- Upright at a front corner of a robot's tower frame; 60 a year, used left and right.
- It stands on a foot plate at z = 277.4 mm above the floor. A cover's rib lies on its top at z = 1009.
- Horizontal rails, 38.1 mm square, are welded to its rear and inner faces, with centres at z = 541 and 990.
- A side cover is held from the tower's inside by M5 screws at z = 330, 650 and 940, on the post's middle line.
- An electrics panel of about 5 kg is screwed to its front face with M5 at z = 325 and 494. The panel comes off for service.
- Someone may lean on the tower: take 300 N sideways at the top, on this post alone.
- Dry indoor use, painted.

The rails are 38.1 mm square, so the post takes the same tube and the faces meet flush for welding. It is S235 with a 3 mm wall, sawn to 731.6 mm. The weakest section is at the lowest cover screw: 300 N × 0.68 m = 204 N m, over about 3,700 mm³ beside the holes, or 55 MPa.

The cover's screws pass right through the tube in 5.5 mm holes, so they can be driven from inside the tower into nuts on the cover.

The panel needs threads that outlast repeated service, and a 3 mm wall offers too few turns. It gets steel rivet nuts in 7 mm holes. Those holes are drilled through both front and rear walls, so the post can be welded in either way round. Front holes alone would do for left and right too, as every hole lies on a wall's middle line. One drilling jig does for all.

The model, in CadQuery:

```python
"""Front post. Its own z = 0 is its foot, 277.41 mm above the floor; the heights named _Z and _TOP count from the floor."""

import cadquery as cq

T10 = 9.53
T16 = 15.88
CLEAR = {3: 3.4, 4: 4.5, 5: 5.5, 6: 6.6, 8: 9, 10: 11, 12: 13}
RIVET_NUT = {5: (7, 11.5), 6: (9, 14)}  # thread: hole and length
BROW_Z = 1009
TUBE_WALL = 3
TUBE_R = 5
PLATE_Z = 252
PLATE_TOP = PLATE_Z + T16
POST = 38.1
FOOT_TOP = PLATE_TOP + T10
WING_SCREW_Z = (330, 650, 940)
DRIVE_PANEL_SCREW_Z = (325, 494)


def square_tube(width, height, length):
    outer = cq.Workplane("XY").rect(width, height).extrude(length).edges("|Z").fillet(TUBE_R)
    bore = (
        cq.Workplane("XY")
        .rect(width - 2 * TUBE_WALL, height - 2 * TUBE_WALL)
        .extrude(length)
        .edges("|Z")
        .fillet(TUBE_R - TUBE_WALL)
    )
    return outer.cut(bore)


def post(top, rivet_nuts):
    """The side cover's screws pass right through it. Both x walls have the holes for rivet nuts, so that either may face forward."""
    tube = square_tube(POST, POST, top - FOOT_TOP)
    tube = tube.cut(
        cq.Workplane("XZ")
        .pushPoints([(0, z - FOOT_TOP) for z in WING_SCREW_Z])
        .circle(CLEAR[5] / 2)
        .extrude(POST / 2, both=True)
    )
    for d, z in rivet_nuts:
        tube = tube.cut(
            cq.Workplane("YZ")
            .center(0, z - FOOT_TOP)
            .circle(RIVET_NUT[d][0] / 2)
            .extrude(POST / 2, both=True)
        )
    return tube


def make_front_post():
    return post(BROW_Z, [(5, z) for z in DRIVE_PANEL_SCREW_Z])


result = make_front_post()
```
